This wall closes the rear of a farm robot's welded hull and carries a 29 kg rack, whose weight acts 92 mm behind it and trebles over bumps. With x from the centreline and z from the ground, it meets a belly with its underside at z 84, two chain cases from x 140 to 216 with 6 mm walls and undersides at z 62, and a deck at z 258; the rack reaches down to z 190 and brings M6 screws at x ±100 and ±166, z 206 and 242, where no hand can hold a nut in the cases. It also takes a valve with a 27 mm tube at (98, 150) and M5 screws 22 mm right and up, and left and down, of it, a filter's M5 screws at (-63, 170) and (3, 170), a 44 mm cable grommet at (-105, 150), and chain inspection covers with M6 screws at x ±178, z 72 and 174; 40 are built a year.

Everything screws on from behind, so the plate itself must hold the threads. That sets 6 mm of S235, as thick as the largest screw. The load is modest: 29 kg × 9.81 × 3 × 92 mm is 79 N m, and over the 52 mm from the rack's foot to the upper four screws it pulls each with at most 380 N.

The outline follows the hull: 432 mm wide, with its lower edge at z 84 behind the belly and stepping down to z 62 behind each case. It is laser-cut flat, tapped, chamfered on both faces, welded in and coated with the hull.

Each inspection opening is 52 × 80 mm. The case is 64 mm wide inside, so 6 mm of plate remains beside each wall for the weld. The valve's hole is 29 mm, which gives its tube 1 mm all round.

The part in CadQuery (millimetres):

```python
"""Tail plate."""

import cadquery as cq

CASE_T = 6
TUB_X = 140
CASE_X = 216
CASE_Z0 = 62
DECK_Z = 258
BELLY_Z = 84
COVER_Z = 123
COVER_SCREW_PITCH = 102
COVER_X = (TUB_X + CASE_X) / 2
RACK_BOLTS = [(s * x, z) for s in (1, -1) for x in (100, 166) for z in (206, 242)]
GROMMET_D = 44
HARNESS_X = -105
HARNESS_Z = 150
OUTLET_AT = (98, -432)
VALVE_AT = (OUTLET_AT[0], 150)
FILTER_X = -30
VALVE_SCREW_PITCH = 44
FILTER_SCREW_PITCH = 66
TANK_HOSE_D = 25
FRONT = "XZ"  # sketch in x and z, extrude to the rear


def both_sides(half):
    """A right half, from the bottom up, and its mirror image."""
    return [*half, *[(-x, z) for x, z in reversed(half) if x]]


COVER_SCREWS = [(0, s * COVER_SCREW_PITCH / 2) for s in (1, -1)]
VALVE_SCREWS = [(s * VALVE_SCREW_PITCH / 2, s * VALVE_SCREW_PITCH / 2) for s in (1, -1)]
FILTER_SCREWS = [(s * FILTER_SCREW_PITCH / 2, 20) for s in (1, -1)]

# to inspect and oil the chains
windows = (
    cq.Workplane(FRONT)
    .pushPoints([(s * COVER_X, COVER_Z) for s in (1, -1)])
    .rect(52, 80)
    .extrude(CASE_T)
    .edges("|Y")
    .fillet(8)
)

plate = (
    cq.Workplane(FRONT)
    .polyline(both_sides([(TUB_X, BELLY_Z), (TUB_X, CASE_Z0), (CASE_X, CASE_Z0), (CASE_X, DECK_Z)]))
    .close()
    .extrude(CASE_T)
)
plate = plate.edges("|Y").edges("<Z").edges("<X or >X").fillet(8)
plate = plate.edges("|Y").filter(lambda e: e.Center().z > BELLY_Z - 1).fillet(4)
plate = plate.cut(windows)

plate = (
    cq.Workplane(FRONT)
    .add(plate.val())
    .pushPoints([(s * COVER_X, COVER_Z + v) for s in (1, -1) for _, v in COVER_SCREWS])
    .circle(6 / 2)
    .cutBlind(CASE_T)
    .pushPoints(RACK_BOLTS)
    .circle(6 / 2)
    .cutBlind(CASE_T)
    .pushPoints([(HARNESS_X, HARNESS_Z)])
    .circle(GROMMET_D / 2)
    .cutBlind(CASE_T)
    .pushPoints([VALVE_AT])
    .circle((TANK_HOSE_D + 4) / 2)
    .cutBlind(CASE_T)
    .pushPoints([(x + u, VALVE_AT[1] + v) for x, screws in ((VALVE_AT[0], VALVE_SCREWS), (FILTER_X, FILTER_SCREWS)) for u, v in screws])
    .circle(5 / 2)
    .cutBlind(CASE_T)
)

result = plate
```
